Design the small gear that drives a servo's output gear: 40 teeth, module 0.4, 20°, profile shift +0.1, 10.8 mm away, at 40:13 and with 168 N at the teeth when stalled. It turns at about 310 rpm in molybdenum grease on a fixed, hardened pin of 1.5 mm, between two faces 7.2 mm apart; measured from the lower face, the output gear's teeth lie from 0.2 to 5.3 mm, and a steel wheel 13.2 mm across, which brings in 0.47 N·m, has its 1.3 mm web from 5.8 to 7.1 mm and must be fixed to the pinion there. Production is 30,000 a year.

With 13 teeth a standard profile would be undercut, so I shift it by +0.4, which also suits the 10.8 mm centre distance. Over 5.1 mm of shared face, 168 N gives about 235 MPa at the root; 16MnCr5, case-hardened, takes that and the wear.

The wheel is twice as wide as the pinion, and a hob cannot run out against it. So the pinion is a separate piece, turned and hobbed along its whole 7 mm. Its last 1.3 mm is turned down from 6.3 to 5.5 mm. The tooth stumps left there lock into a toothed hole in the wheel, and the shoulder sets the wheel's height.

The bore is sized to 1.53 mm, so it has 0.03 mm of play on the pin. The joint is therefore only 0.02 mm tight across the tips, as a harder press would close the bore. The length leaves 0.1 mm at each end.

The part in build123d (millimetres):

```python
"""Third pinion, stub upward. z = 0 is its lower end, 0.1 mm above the lower face that the brief measures from."""

import math
from build123d import *

PRESSURE_ANGLE, BACKLASH = 20, 0.02
PINION_2 = (0.4, 13, 0.4, 6.3)
PINION_3 = PINION_2
FLOAT = 0.1  # end play between neighbours on a pin
EDGE = 0.1
PIN_BORE = 1.53
STUB_D = 5.5
WHEEL_1_Z = 23.4
PINION_1_L = 2.8
PINION_3_Z = WHEEL_1_Z + PINION_1_L + FLOAT
WHEEL_3_Z, WHEEL_3_T = 32, 2
DISH_DEPTH = 0.7
WEB_3 = WHEEL_3_T - DISH_DEPTH
PINION_3_L = WHEEL_3_Z + WEB_3 - PINION_3_Z


def level(z):
    return Plane.XY.offset(z)


def side_profile(*points):
    """A closed outline in the middle plane, as (x or radius, z)."""
    with BuildSketch(Plane.XZ) as profile:
        with BuildLine():
            Polyline(*points, close=True)
        make_face()
    return profile.sketch


def polar(radius, angle):
    return radius * math.cos(angle), radius * math.sin(angle)


def root_diameter(gear):
    module, count, shift, _ = gear
    return module * (count - 2.5 + 2 * shift)


def teeth(gear, z, tip_d, thinned=BACKLASH):
    """Involute teeth, the first on +x."""
    module, count, shift, _ = gear
    alpha = math.radians(PRESSURE_ANGLE)
    base_r, root_r, tip_r = module * count / 2 * math.cos(alpha), root_diameter(gear) / 2, tip_d / 2
    at_base = (math.pi / 2 + 2 * shift * math.tan(alpha) - thinned / module) / count + math.tan(alpha) - alpha

    def half_tooth(radius):
        roll = math.acos(min(base_r / radius, 1))
        return at_base - math.tan(roll) + roll

    radii = (root_r, (root_r + tip_r) / 2, tip_r)
    pitch = 2 * math.pi / count
    with BuildSketch(level(z)) as outline:
        with BuildLine():
            for middle in (k * pitch for k in range(count)):
                rising = [polar(r, middle - half_tooth(r)) for r in radii]
                falling = [polar(r, middle + half_tooth(r)) for r in reversed(radii)]
                ThreePointArc(*rising)
                ThreePointArc(rising[-1], polar(tip_r, middle), falling[0])
                ThreePointArc(*falling)
                ThreePointArc(falling[-1], polar(root_r, middle + pitch / 2), polar(root_r, middle + pitch - half_tooth(root_r)))
        make_face()
    return outline.sketch


def gaps(gear, z):
    """What the hob takes from a blank."""
    with BuildSketch() as ring:
        Circle(gear[3] / 2 + 1)
        add(teeth(gear, 0, gear[3] + 0.02), mode=Mode.SUBTRACT)
    return level(z) * ring.sketch


gear = PINION_3
length = PINION_3_L
stub_d = STUB_D
stub_l = WEB_3

r, stub_r, shoulder = gear[3] / 2, stub_d / 2, length - stub_l
with BuildPart() as pinion:
    revolve(side_profile((PIN_BORE / 2, 0), (r - EDGE, 0), (r, EDGE), (r, shoulder), (stub_r, shoulder), (stub_r, length - EDGE), (stub_r - EDGE, length), (PIN_BORE / 2, length)), Axis.Z)
    extrude(gaps(gear, 0), length, mode=Mode.SUBTRACT)

result = pinion.part
```
